Behind this lid sit the back-up cells for a robot's position encoders. A fitter opens it every few years to change them, and otherwise it has to keep dust and splashing water out, to IP54.

The box is on the side of the robot's cast base, near the floor, where trucks and boots can hit it. Its machined face is 250 x 150 mm and takes a 2 mm rubber gasket. There are eight M6 threads, at x = ±38 and ±114, y = ±64 from the centre. Nothing is mounted on the lid. Make it for 200 robots a year.

Knocks and gasket pressure set the thickness here. On the short sides the screws are 128 mm apart, and a thin sheet would bow between them and let the rubber go slack. I take 5 mm of S235, which also shrugs off a boot.

The lid stays flat, so it needs only laser cutting: the outline of the box's face with 8 mm corners, and eight 6.6 mm holes for the M6 screws. Tumbling takes the sharpness off all edges at once, since the fitter handles them, and gives paint a hold there. Paint keeps the wash water off the steel.

The part in CadQuery (millimetres):

```python
"""Battery lid."""

import cadquery as cq

CLEARANCE = {3: 3.4, 4: 4.5, 5: 5.5, 6: 6.6, 8: 9, 10: 11, 12: 13.5, 16: 17.5}


def grid(u, v):
    return [(u, v), (-u, v), (-u, -v), (u, -v)]


SIDE_BOX = (250, 150)
SIDE_SCREWS = grid(114, 64) + grid(38, 64)
PANEL_THICK = 5
corner = 8

result = (
    cq.Workplane("XY")
    .rect(*SIDE_BOX)
    .extrude(PANEL_THICK)
    .edges("|Z")
    .fillet(corner)
    .faces(">Z")
    .workplane(origin=(0, 0, PANEL_THICK))
    .pushPoints(SIDE_SCREWS)
    .hole(CLEARANCE[6])
)
```
